A small camera quadcopter needs a lid over its battery and boards that comes off by hand at each battery change. It sits at z 22 mm above the floor on a lower shell whose outline, from nose (-y) to tail, runs through (±11.7, -71.5), (±38.8, -38.5), (±38.8, 38.5), (±23, 58.3) and (±11.7, 104.7). That shell has a lip 2.4 mm high, 1.1 mm inside the outline, and 6 x 2 mm magnets flush at (±33, -29.5) and (0, 98.8). The lip has a gap 11.2 mm wide at each magnet, and there is no lip ahead of y -67. The battery below is 31 mm wide, from y -39 to 35, with its top at z 42.2; its strap reaches z 44.2 at the middle. In the nose sits a 14 mm wide camera, centred at z 19.6, that tilts upward. The top may reach z 55. It carries a 25 g payload, lives outdoors and in cars at 70 °C, and should be as light as possible. We build 50 a year.

Lightness and removal by hand decide this lid. I print it in ASA for sun and heat, standing on its rim, with supports under the roof.

Walls are 0.8 mm. The sides rise upright to z 33.7, then lean in as flat facets at 45 degrees, which stiffen the thin skin. The roof peaks at about z 48 and clears the strap by 2.5 mm at the middle.

Its inner wall passes the lip with 0.3 mm to spare. Three bosses hold magnets that meet those below face to face; each boss leans into the wall at 45 degrees, so it grows out of the side. The payload sticks to the roof.

The nose is thickened to 3.5 mm round an opening 15 mm wide that reaches up to z 28. The lintel is bevelled inside for the tilting lens. At steep tilt it still cuts into the top of the picture, the price of a closed nose.

CAD program (CadQuery, mm):

```python
"""Canopy."""

import math
import cadquery as cq

ROTOR = 89  # half the side of the rotor square
FIT = 0.3  # clearance, a side, on printed faces
LEAD_IN = 0.4
ARM_Z = 16
ARM_T = 6
OUTLINE = [(11.7, -71.5), (38.8, -38.5), (38.8, 38.5), (23, 58.3), (11.7, 104.7)]
SEAM, KNEE = ARM_Z + ARM_T, 33.7  # above the knee every facet leans in at 45 degrees
ROOF = [(-73, 35.5), (-60, 40.4), (-47, 43.1), (-34, 44.9), (0, 47.5), (26, 48.3), (52, 47.2)]  # y, z
TAIL_TOP, NOSE_R = 35.7, 3
WALL = 0.8
NOSE_W = 15
NOSE_LINTEL = 28
NOSE_JAMB = 3.5
CATCHES = [(33, -29.5, 0), (-33, -29.5, 180), (0, 98.8, 90)]  # place, and heading to the wall: three pairs of magnets, 6 N each, hold the canopy
CATCH_D, CATCH_T, CATCH_POST_D, CATCH_POST_H = 6, 2, 8.8, 3.2


def both_sides(half):
    return [*half, *((-x, y) for x, y in reversed(half))]


def inset(points, by):
    """A polygon with its sides moved in, all alike or each by its own amount."""
    by = by if isinstance(by, list) else [by] * len(points)
    corners, moved = [cq.Vector(*p) for p in points], []
    for i, corner in enumerate(corners):
        a, b = (corner - corners[i - 1]).normalized(), (corners[(i + 1) % len(corners)] - corner).normalized()
        turn = a.cross(b).z
        moved.append(corner + (b * by[i - 1] - a * by[i]) * (1 / turn))
    return [(p.x, p.y) for p in moved]


def canopy_form(wall=0):
    """The canopy as a solid: what its facets, its plan and its roof line have in common."""
    plan, tail, top = both_sides(OUTLINE), OUTLINE[-1][1], max(z for _, z in ROOF) + 0.5
    sections = []
    for z, tail_end in ((SEAM, -25), (top, 25)):  # the tail's end has no facet
        lean = z - KNEE + wall * math.sqrt(2)
        corners = inset(plan, [lean] * 4 + [tail_end] + [lean] * 5)
        sections.append(cq.Wire.makePolygon([cq.Vector(x, y, z) for x, y in corners], close=True))
    facets = cq.Workplane(obj=cq.Solid.makeLoft(sections, True))
    rim = (
        cq.Workplane("XY", origin=(0, 0, SEAM))
        .polyline(inset(plan, wall))
        .close()
        .extrude(top - SEAM)
        .edges("|Z")
        .edges("<Y")
        .fillet(NOSE_R - wall)
    )
    roof = (
        cq.Workplane("YZ")
        .spline([(y, z - wall) for y, z in ROOF])
        .lineTo(tail, TAIL_TOP - wall)
        .lineTo(tail + 1, 0)
        .lineTo(ROOF[0][0], 0)
        .close()
        .extrude(ROTOR)
        .mirror("YZ", union=True)
    )
    return facets.intersect(rim).intersect(roof)


def magnet_pocket():
    """The seat for a magnet, with its lead-in and a well for spare glue, down from z = 0"""
    seat_r, well_r = CATCH_D / 2 + FIT, CATCH_D / 3
    return (
        cq.Workplane("XZ")
        .polyline([
            (0, 0),
            (seat_r + FIT, 0),
            (seat_r, -FIT),
            (seat_r, -CATCH_T),
            (well_r, -CATCH_T),
            (well_r, -CATCH_T - LEAD_IN),
            (0, -CATCH_T - LEAD_IN),
        ])
        .close()
        .revolve(360, (0, 0, 0), (0, 1, 0))
    )


def catch_boss():
    """A magnet's boss, above the seam; it leans into the wall, towards +x, at 45 degrees"""
    post = (
        cq.Workplane("XY")
        .center(CATCH_POST_D / 2, 0)
        .slot2D(2 * CATCH_POST_D, CATCH_POST_D)
        .extrude(CATCH_POST_H)
    )
    slope = cq.Vector(1, 0, 1).normalized() * (2 * CATCH_POST_D)
    brace = cq.Solid.extrudeLinear(post.faces(">Z").val(), slope)
    return post.union(cq.Workplane(obj=brace))


nose = OUTLINE[0][1]
room = canopy_form(WALL)
for x, y, angle in CATCHES:
    room = room.cut(catch_boss().rotate((0, 0, 0), (0, 0, 1), angle).translate((x, y, SEAM)))
# the opening's jambs
jambs = cq.Workplane("XY", origin=(0, nose, SEAM)).rect(2 * NOSE_W, 2 * NOSE_JAMB).extrude(SEAM + KNEE)
room = room.cut(jambs)

opening = (
    cq.Workplane("XY")
    .box(NOSE_W, 2 * (NOSE_JAMB + 1), NOSE_LINTEL, centered=(True, True, False))
    .edges("|Y and >Z")
    .fillet(1)
    .translate((0, nose, 0))
)
# the lintel is bevelled inside, for the lens to tilt up
bevel = (
    cq.Workplane("YZ", origin=(1 - NOSE_W / 2, nose + WALL, NOSE_LINTEL))
    .polyline([(-1, -1), (NOSE_JAMB, -1), (NOSE_JAMB, NOSE_JAMB)])
    .close()
    .extrude(NOSE_W - 2)
)
canopy = canopy_form().cut(room).cut(opening).cut(bevel)
for x, y, _ in CATCHES:
    canopy = canopy.cut(magnet_pocket().rotate((0, 0, 0), (1, 0, 0), 180).translate((x, y, SEAM)))

result = canopy
```
